Each front suspension arm of a tracked robot is a pair of equal side plates, joined by pins and a web. Design the plate.

Datum: the arm's pivot, with the arm hanging down; x to the rear, z up, in mm.

- Pivot: a plain bush, 39 mm outside, is pressed into the plate and swings on a fixed tube.
- Bogie pin at (79.2, -104.4) and stop pin at (67.1, -88.5), each with a 7 mm spigot.
- Shock pin at (70.1, -59.3), 8 mm.
- The 7 mm spigots are 3.6 mm long; end washers must clamp the plate.
- Web: M3 threads at (31.6, -30.0) and (56.9, -63.5).
- The arm swings up 19.5°. There each plate takes 76 N upward at the bogie pin, and the outer plate about 185 N downward at the shock pin; hard landings add to both.
- Mud, water, stones.

400 a year, for left and right, inner and outer.

A flat plate without a hand serves all four places, so one drawing covers the 400. I laser cut the outline from 4 mm 6061-T6. The seats for bush and pins are then machined in one set-up, since their spacing sets how the arm runs. Anodising follows.

Four millimetres stands 0.4 mm proud of the 7 mm spigots, so the washers clamp the plate and not the pin.

The outline follows the forces. A ring 4 mm wide surrounds the bush. A limb runs from it to a knee of 11 mm radius set behind the straight line, then to an 8 mm radius at the bogie pin. A short branch from the knee carries the shock pin. Inside corners have 6 mm radii.

With the arm up, 76 N acts 51 mm from the knee: 3.9 N m on a section 22 × 4 mm, or 12 MPa. The shock's branch sees about 15 MPa there. The rest is margin for hard landings. Two 3.4 mm holes take the web's screws.

The part in OpenSCAD (millimetres):

```openscad
// Front arm plate, drawn flat about the arm's pivot: x to the rear, the brief's z along y, the thickness along z.

$fn = 96;
eps = 0.01;

function polar(centre, radius, angle) = centre + radius * [cos(angle), sin(angle)];
function heading(a, b) = atan2(b[1] - a[1], b[0] - a[0]);

// For circles [centre, radius] taken anticlockwise: the outward direction of the straight from a to b.
function tangent(a, b) = heading(a[0], b[0]) - acos((a[1] - b[1]) / norm(b[0] - a[0]));

CLEAR_3 = 3.4;
BAND_T = 3;
TREAD = 6.5;  // from the band's middle to the face of a pad
WHEEL_D = 38;
WHEEL_Z = TREAD + BAND_T / 2 + WHEEL_D / 2;
ROAD_WHEELS = [[-221, WHEEL_Z], [-89, WHEEL_Z], [180, WHEEL_Z]];
SPROCKET = [-331, 156];
REAR_ROLLER = [180, 185.5];
SPROCKET_R = 53.8;
ON_WHEEL = WHEEL_D / 2 + BAND_T / 2;
FRONT_ROLLER_Y = -166;
PIN_SPIGOT = 7;
ARM_T = 4;
ARM_END_R = 8;
ARM_KNEE = [64, 9];
WEB_BACK = 7;
WEB_SCREWS = [-21, 21];
FRONT_PIN = [(ROAD_WHEELS[0][0] + ROAD_WHEELS[1][0]) / 2, WHEEL_Z + 4];
STOP_R = 20;
SHOCK_LENGTH = 112;
EYE_D = 8;
FRONT_SHOCK_LEAN = 1;
BELT_CENTRES = 99;
CASE_SLOPE = 12;
CROSS = polar(SPROCKET, BELT_CENTRES, -CASE_SLOPE);
ARM_BUSH_D = 39;

TOP_RUN = tangent([REAR_ROLLER, ON_WHEEL], [SPROCKET, SPROCKET_R]);
FRONT_ROLLER = [FRONT_ROLLER_Y, REAR_ROLLER[1] + (REAR_ROLLER[0] - FRONT_ROLLER_Y) / tan(TOP_RUN)];
FRONT_EYE = polar(FRONT_ROLLER, SHOCK_LENGTH, FRONT_SHOCK_LEAN - 90);
FRONT_STOP = polar(FRONT_PIN, STOP_R, heading(FRONT_PIN, CROSS));

// The reamed holes that take the spigots of an arm's three pins.
function arm_seats(pivot, pin, stop, eye) =
    [[pin - pivot, PIN_SPIGOT], [stop - pivot, PIN_SPIGOT], [eye - pivot, EYE_D]];

// The outline, with that radius in its inside corners.
module blended(radius) {
    offset(r = -radius) offset(delta = radius) children();
}

module disc(centre, radius) {
    translate(centre) circle(radius);
}

// limbs: chains of circles [centre, radius] in the side view.
module arm_plate(pivot, limbs, bush_d, holes) {
    difference() {
        linear_extrude(ARM_T)
            blended(6) {
                disc([0, 0], bush_d / 2 + 4);
                for (limb = limbs, k = [0 : len(limb) - 2])
                    hull()
                        for (end = [limb[k], limb[k + 1]])
                            disc(end[0] - pivot, end[1]);
            }
        translate([0, 0, -eps])
            cylinder(d = bush_d, h = ARM_T + 2 * eps);
        for (hole = holes)
            translate([hole[0][0], hole[0][1], -eps])
                cylinder(d = hole[1], h = ARM_T + 2 * eps);
    }
}

ARM_SLOPE = heading(CROSS, FRONT_PIN);
ARM_MIDDLE = polar(CROSS, ARM_KNEE[0], ARM_SLOPE);
KNEE = polar(ARM_MIDDLE, ARM_KNEE[1], ARM_SLOPE + 90);
WEB_AT = polar(ARM_MIDDLE, WEB_BACK, ARM_SLOPE + 90);
WEB_PLACES = [for (x = WEB_SCREWS) polar(WEB_AT, x, ARM_SLOPE) - CROSS];

limbs = [
    [[CROSS, 14], [KNEE, 11], [FRONT_PIN, ARM_END_R]],
    [[KNEE, 11], [FRONT_EYE, 7.5]]
];

arm_plate(CROSS, limbs, ARM_BUSH_D,
    concat(arm_seats(CROSS, FRONT_PIN, FRONT_STOP, FRONT_EYE),
           [for (at = WEB_PLACES) [at, CLEAR_3]]));
```
